- What it does: join the camera socket to the front of a sewer crawler's lifting arm.
- Datum: the socket's mounting plane, on the arm's centre plane, at the height of the arm's keel top. Distances run rearward.
- Socket: two M4 screws, 22 mm to each side and 8 mm up.
- Arm: the keel is 14 mm wide and supports the part from 11.5 mm. The beam is 53 mm wide and begins at 86 mm. It has M3 threads in both sides, at 99 mm and 16 up, and at 162 mm and 4.3 up.
- An unsealed sheet cover, 1.5 mm thick and 63 mm wide outside, closes the top from 0 to 77 mm. Its underside is 22.5 mm up, its legs reach down to 4 mm up, and its tongue runs back over the beam. It has M3 screws at 10 mm, 22 mm to each side.
- Load: about 4 kg, centred some 115 mm ahead of the datum.
- Sewage gets in. The crawler works level and is lowered nose down.
- 150 a year.

Every gram here rides at the far end of the arm, so I mill the part from 6061 and hollow it. A pocket of 68 by 32 mm, 17.5 deep, saves about 0.1 kg and leaves a 5 mm floor. It stops 16 mm from the centre, so the socket's M4 threads at 22 mm have solid metal round them.

Behind the pocket two cheeks, 5 mm thick, clasp the beam with 0.05 mm a side. Each takes two countersunk M3 screws. The weight hangs ahead of the keel and presses the floor onto its front end, while the screws hold the rear down. The cheeks taper toward the rear.

The sides are set back 3 mm where the cover's legs hang, so the cover ends flush with the 63 mm width. The top is recessed for its tongue.

Water will get under that cover. Two 8 mm drains in the pocket's front corners empty it both level and nose down, but for a film about 1 mm deep against the front wall.

The model, in CadQuery:

```python
"""Carrier. The arm's front block; its cheeks clasp the beam.

The brief's datum lies at (-194, 0, 15.5) here; x runs rearward and z up.
"""

from math import radians, tan
import cadquery as cq

SIDES = (-1, 1)
PITCH = {2: 0.4, 2.5: 0.45, 3: 0.5, 4: 0.7, 5: 0.8, 6: 1, 8: 1.25}
CLEARANCE = {2: 2.4, 2.5: 2.9, 3: 3.4, 4: 4.5, 5: 5.5, 6: 6.6, 8: 9}
DRILL_POINT = 140
BEAM_HALF = 26.5
BEAM_FRONT = -108
CARRIER_X, CARRIER_BOTTOM, CARRIER_TOP, CARRIER_HALF, CARRIER_TIP = -194, 15.5, 39.5, 31.5, -8
COVER_END = -116
SHEET = 1.5
ARM_COVER_SCREWS = [(x, y) for x in (-184, -103) for y in (-22, 22)]
CARRIER_SCREWS = [(-95, 31.5), (-32, 19.8)]
CARRIER_DRAINS = [(CARRIER_X + 11, s * 11) for s in SIDES]  # in the front corners of its pocket, which so empties level or hung nose down
SOCKET_SCREWS = [(y, 23.5) for y in (-22, 22)]
DRAIN_D = 8


def block(u0, v0, u1, v1, z, height):
    return cq.Workplane("XY", origin=(u0, v0, z)).box(u1 - u0, v1 - v0, height, centered=False)


def tap(mouths, m, grip):
    """Blind threads for screws that go in by grip."""
    core, depth = round(m - PITCH[m] + 0.001, 1 if m > 3 else 2), grip + 1.5 * PITCH[m] + 0.1
    drilled = depth + 1.5 * PITCH[m] + 0.1
    tip = drilled + core / 2 / tan(radians(DRILL_POINT / 2))
    tool = (
        cq.Workplane("XZ")
        .polyline([(0, 0), (m / 2, 0), (m / 2, -depth), (core / 2, -depth), (core / 2, -drilled), (0, -tip)])
        .close()
        .revolve(360, (0, 0), (0, 1))
        .val()
    )
    return mouths.eachpoint(lambda loc: tool.moved(loc), useLocalCoordinates=True)


seat_top, seat_half, gap = CARRIER_TOP - SHEET, CARRIER_HALF - 2 * SHEET, BEAM_HALF + 0.05

carrier = (
    cq.Workplane("XZ")
    .polyline([(CARRIER_X, CARRIER_BOTTOM), (CARRIER_TIP, CARRIER_BOTTOM), (CARRIER_TIP, CARRIER_BOTTOM + 6), (-66, CARRIER_TOP),
               (COVER_END, CARRIER_TOP), (COVER_END, seat_top), (CARRIER_X, seat_top)])
    .close()
    .extrude(CARRIER_HALF, both=True)
)

rebate = block(CARRIER_X - 9, seat_half, COVER_END + 3.3, 40, CARRIER_BOTTOM + 3, 30).edges("|Z").fillet(3.2)
carrier = carrier.cut(rebate).cut(rebate.mirror("XZ"))

half = [(BEAM_FRONT, gap - 6.6), (BEAM_FRONT - 3.3, gap - 6.6), (BEAM_FRONT - 3.3, gap), (0, gap)]  # reliefs for the beam's corners
fork = cq.Sketch().polygon(half + [(x, -y) for x, y in reversed(half)] + half[:1]).vertices("<X").fillet(3.2)
carrier = carrier.cut(cq.Workplane("XY").placeSketch(fork).extrude(50))

carrier = carrier.cut(block(COVER_END - 9, -gap, 0, gap, seat_top, SHEET))  # for the cover's tongue

pocket = block(CARRIER_X + 6, -16, COVER_END - 4, 16, CARRIER_BOTTOM + 5, 30).edges("|Z").fillet(5.5)
drains = cq.Workplane("XY", origin=(0, 0, CARRIER_BOTTOM)).pushPoints(CARRIER_DRAINS).circle(DRAIN_D / 2).extrude(5)
carrier = carrier.cut(pocket).cut(drains)

cover_mouths = cq.Workplane("XY", origin=(0, 0, seat_top)).pushPoints(ARM_COVER_SCREWS[:2])
socket_mouths = cq.Workplane("ZY", origin=(CARRIER_X, 0, 0)).pushPoints([(z, y) for y, z in SOCKET_SCREWS])
carrier = carrier.cut(tap(cover_mouths, 3, 4.5)).cut(tap(socket_mouths, 4, 6.5))

carrier = (
    carrier
    .copyWorkplane(cq.Workplane("XZ", origin=(0, -CARRIER_HALF, 0)))
    .pushPoints(CARRIER_SCREWS)
    .cskHole(CLEARANCE[3], 2 * 1.12 * 3, 90, CARRIER_HALF - gap)
    .copyWorkplane(cq.Workplane("ZX", origin=(0, CARRIER_HALF, 0)))
    .pushPoints([(z, x) for x, z in CARRIER_SCREWS])
    .cskHole(CLEARANCE[3], 2 * 1.12 * 3, 90, CARRIER_HALF - gap)
)

result = carrier
```
